Design the central body of a 75 g quadcopter, which joins four arms and carries the cell and the control board; 60,000 are needed a year. With z measured from the floor at the aircraft's centre, the arms are 3 mm square carbon tubes along ±x and ±y, their axes at z 29 and inner ends 14 mm from the centre, each with two 0.4 mm wires entering its inner end from above, and each carrying 0.5 N of lift 107.5 mm out. A 57 x 18 x 7.5 mm cell slides in from +y until its front is at y -27.5 and its top at z 26.2, pressed down by a sponge disc 16 mm across and 3 mm thick, with its two 1.4 mm leads leaving forward side by side, centred on x -5 and z 22.45, while a 39 mm square board, 0.8 mm thick, lies with its underside at z 34.7, held by four 1.4 x 4 mm tapping screws, one over each tube, 17.5 mm from the centre.

The body has to hold four tubes square and grip a cell that is changed often. I mould it in PA6, which is tough and lets thin claws give a little.

Each tube sits 13 mm deep. The seat's roof and floor are 0.04 mm tight and take the lift moment, 0.5 x 80.5 = 40 N mm at the mouth. Crush ribs grip near the tube's upper corners, because its wall is thin at mid-side. Four braces tie the socket ends into a square against sideways knocks. A groove above each tube leads the wires inward to a well at its end.

The hub's underside is at z 28.3, which squeezes the sponge to 2.1 mm and presses the cell onto four claws. An opening above each claw lets the tool reach it from above, so only the tube seats need slides. Four posts with 1.12 mm pilot holes carry the board.

CAD program (FreeCAD, mm):

```python
"""Centre frame."""

import math
import FreeCAD as App
import Part
from FreeCAD import Vector

BOOM_Z = 29
BOOM = 3
BOOM_ROOT = 14  # centre to the boom's inner end
DRAFT = 1
LEAD_IN = 0.3
ROTORS = [  # name, boom angle, hand (1 counter-clockwise), blade angle
    ("rear left", 0, -1, 7),
    ("rear right", 90, 1, -7),
    ("front right", 180, -1, -4),
    ("front left", 270, 1, 0),
]
GRIP, PLAY = 0.04, 0.05  # flat faces that grip, and faces that locate
CRUSH = 0.2
CRUSH_W = 0.7
CRUSH_Z = BOOM_Z + 1.15  # they press on the boom's solid upper corners, clear of its thin wall
SOCKET_W = 5.2
SOCKET_H = 5
SOCKET_TOP, SOCKET_BOTTOM = BOOM_Z + SOCKET_H / 2, BOOM_Z - SOCKET_H / 2
WIRE_WAY = 1.3
FRAME_R, RING_R, RIB = 27, 9.5, 1
BRACE_H, GROOVE_H = 4, 0.8
BOARD_Z = 34.7
BOARD_SCREW = 1.4
BOARD_SCREW_R = 17.5
POST_D = 3.4
PILOT = 0.8  # of a self-tapping screw's diameter
CELL_W = 18
CELL_T = 7.5
BAY_FRONT, BAY_REAR, BAY_Z, BAY_WALL, BAY_PLAY = -27.5, 18, 19.6, 1.1, 0.3
CLAW_Y, CLAW_W, CLAW_REACH = 11.5, 5.6, 4.5  # under the cell
CELL_Z = SOCKET_BOTTOM - BAY_PLAY - CELL_T
PAD_T = 3
PAD_SQUEEZE = 0.3
HUB_FLOOR_Z, FRAME_TOP = CELL_Z + CELL_T + PAD_T * (1 - PAD_SQUEEZE), SOCKET_TOP + 0.5
LEAD_NOTCH, NUB_D, NUB_L = (-7, -3, 23.8), 2, 1.6

XY = App.Placement()
XZ = App.Placement(Vector(), App.Rotation(Vector(1, 0, 0), Vector(0, 0, 1), Vector(0, -1, 0)))
YZ = App.Placement(Vector(), App.Rotation(Vector(0, 1, 0), Vector(0, 0, 1), Vector(1, 0, 0)))


def rounded(corners, inset=0.0, plane=XY, at=0.0):
    """A wire through corners (u, v) or (u, v, radius), its sides moved in by inset, at a height over the plane."""
    points = [Vector(c[0], c[1], at) for c in corners]
    sense = math.copysign(1, sum(a.cross(b).z for a, b in zip(points, points[1:] + points[:1])))
    bends = []
    for k, (point, corner) in enumerate(zip(points, corners)):
        come, go = (point - points[k - 1]).normalize(), (points[(k + 1) % len(points)] - point).normalize()
        point = point + Vector(0, 0, sense).cross(come + go) * (inset / (1 + come.dot(go)))
        radius, half = corner[2] if len(corner) > 2 else 0, come.getAngle(go) / 2
        leg = radius * math.tan(half)
        crown = point + (go - come).normalize() * (radius * (1 / math.cos(half) - 1))
        bends.append((plane.multVec(point - come * leg), plane.multVec(crown), plane.multVec(point + go * leg), radius))
    edges = []
    for (start, crown, end, radius), following in zip(bends, bends[1:] + bends[:1]):
        if radius:
            edges.append(Part.Arc(start, crown, end).toShape())
        edges.append(Part.LineSegment(end, following[0]).toShape())
    return Part.Wire(edges)


def drafted(corners, start, end, draft=DRAFT, inset=0.0, plane=XY):
    """A prism on corners, from start to end along the plane's normal, that narrows toward its end."""
    narrower = inset + abs(end - start) * math.tan(math.radians(draft))
    return Part.makeLoft([rounded(corners, i, plane, at) for at, i in ((start, inset), (end, narrower))], True, True)


def box_corners(u0, u1, v0, v1, radius=0):
    return [(u0, v0, radius), (u1, v0, radius), (u1, v1, radius), (u0, v1, radius)]


def both_sides(half):
    return half + [(c[0], -c[1], *c[2:]) for c in reversed(half)]


def crush_rib(start, out, way, length, tight=CRUSH):
    """A V rib that runs along way, with a ramp at start. Start lies on the face that it holds, and out points into the seat's wall."""
    plane = App.Placement(start, App.Rotation(out, way.cross(out), way))
    sections = [
        rounded([(crest, 0), (0.2, -CRUSH_W / 2), (0.2, CRUSH_W / 2)], plane=plane, at=at)
        for crest, at in ((2 * PLAY, 0), (-tight / 2, 0.4), (-tight / 2, length))
    ]
    return Part.makeLoft(sections, True, True)


def square_bore(mouth, depth, way):
    """The seat of a boom along x, with its lead-in: roof and floor carry the bending, a crush rib on each side grips."""
    seat = box_corners(-BOOM / 2 - PLAY, BOOM / 2 + PLAY, BOOM_Z - (BOOM - GRIP) / 2, BOOM_Z + (BOOM - GRIP) / 2)
    ribs = [
        crush_rib(Vector(mouth + way * LEAD_IN, side * BOOM / 2, CRUSH_Z), Vector(0, side, 0), Vector(way, 0, 0), depth)
        for side in (1, -1)
    ]
    return [drafted(seat, mouth, mouth + way * depth, 0, plane=YZ).cut(ribs), drafted(seat, mouth, mouth + way * LEAD_IN, 45, -LEAD_IN, YZ)]


def frame_arm():
    """One socket with its board post, its rib across the hub, and the brace to the next."""
    socket = drafted(box_corners(RING_R - 0.6, FRAME_R, -SOCKET_W / 2, SOCKET_W / 2), SOCKET_BOTTOM, FRAME_TOP)
    rib = drafted(box_corners(-RIB / 2, RING_R, -RIB / 2, RIB / 2), HUB_FLOOR_Z + RIB / 2, FRAME_TOP)
    post = Part.makeCone(POST_D / 2 + 0.1, POST_D / 2, BOARD_Z - FRAME_TOP, Vector(BOARD_SCREW_R, 0, FRAME_TOP))
    end, side, thick = FRAME_R - 0.3, SOCKET_W / 2 - 0.5, RIB * math.sqrt(2)
    brace = drafted([(end, side), (side, end), (side, end - thick), (end - thick, side)], SOCKET_BOTTOM, SOCKET_BOTTOM + BRACE_H)
    return socket.multiFuse([rib, post, brace]).removeSplitter()


def frame_arm_hollows():
    """Boom seat, wire groove over it, wire well behind it, and the screw's pilot hole."""
    groove_top = BOOM_Z + BOOM / 2 + GROOVE_H
    groove = box_corners(-WIRE_WAY / 2, WIRE_WAY / 2, BOOM_Z, groove_top)
    well = box_corners(RING_R + 1, BOOM_ROOT + 0.4, -WIRE_WAY / 2 - 0.2, WIRE_WAY / 2 + 0.2)
    pilot = Part.makeCylinder(BOARD_SCREW * PILOT / 2, BOARD_Z - groove_top, Vector(BOARD_SCREW_R, 0, groove_top))
    return [*square_bore(FRAME_R, FRAME_R - BOOM_ROOT, -1), drafted(groove, FRAME_R, BOOM_ROOT, 0, plane=YZ), drafted(well, FRAME_TOP, BOOM_Z - BOOM / 2), pilot]


def claw_room(side, y):
    """The room over a claw's toe, open upward."""
    leg = CELL_W / 2 + BAY_PLAY - PLAY
    return drafted(box_corners(*sorted((side * (leg - CLAW_REACH - 0.3), side * leg)), y - CLAW_W / 2 - 0.3, y + CLAW_W / 2 + 0.3), SOCKET_BOTTOM, CELL_Z)


def around(shapes):
    """A copy of the shapes at each boom."""
    return [shape.rotated(Vector(0, 0, 0), Vector(0, 0, 1), angle) for _, angle, _, _ in ROTORS for shape in shapes]


def make_centre_frame():
    inner = CELL_W / 2 + BAY_PLAY
    outer, front = inner + BAY_WALL, BAY_FRONT - BAY_WALL
    # Hub: a ring with a floor, under which the cell's pad sticks
    bore, floor = RING_R - RIB - 0.1, HUB_FLOOR_Z + RIB
    hub = [(0, HUB_FLOOR_Z), (bore, HUB_FLOOR_Z, 0.3), (bore + 0.05, SOCKET_BOTTOM), (RING_R, SOCKET_BOTTOM), (RING_R - 0.1, FRAME_TOP), (bore + 0.05, FRAME_TOP), (bore, floor), (0, floor)]
    frame = Part.Face(rounded(hub, plane=XZ)).revolve(Vector(0, 0, 0), Vector(0, 0, 1), 360)
    frame = frame.multiFuse(around([frame_arm()])).removeSplitter()
    # Battery holder: two side walls and a front wall, with four claws under the cell
    walls = both_sides([(front, outer, 0), (BAY_REAR, outer, 0), (BAY_REAR, inner, 0), (BAY_FRONT, inner, 0)])
    holder = [drafted([(v, u) for u, v, _ in walls], SOCKET_BOTTOM, BAY_Z)]
    for side in (1, -1):
        for y in (CLAW_Y, -CLAW_Y):
            claw = drafted(box_corners(*sorted((side * (inner - CLAW_REACH), side * (outer + 0.15))), y - CLAW_W / 2, y + CLAW_W / 2), SOCKET_BOTTOM, CELL_Z - RIB)
            holder.append(claw.cut(claw_room(side, y)))
    holder.append(drafted(box_corners(-SOCKET_W / 2, SOCKET_W / 2, front, -FRAME_R + 0.5), SOCKET_BOTTOM, SOCKET_BOTTOM + 0.6))
    holder.append(drafted([(-NUB_D / 2, front + 0.5), (-NUB_D / 2, front - NUB_L, 0.8), (NUB_D / 2, front - NUB_L, 0.8), (NUB_D / 2, front + 0.5)], SOCKET_BOTTOM, SOCKET_BOTTOM - NUB_D))
    frame = frame.multiFuse(holder).removeSplitter()
    x0, x1, z = LEAD_NOTCH
    notch = rounded([(x0 - 0.1, BAY_Z - 1), (x1 + 0.1, BAY_Z - 1), (x1, z, 1), (x0, z, 1)], plane=XZ, at=-BAY_FRONT - 2)
    frame = frame.cut(Part.Face(notch).extrude(Vector(0, -4, 0)))
    return frame.cut(around(frame_arm_hollows())).removeSplitter()


result = make_centre_frame()
Part.show(result)
```
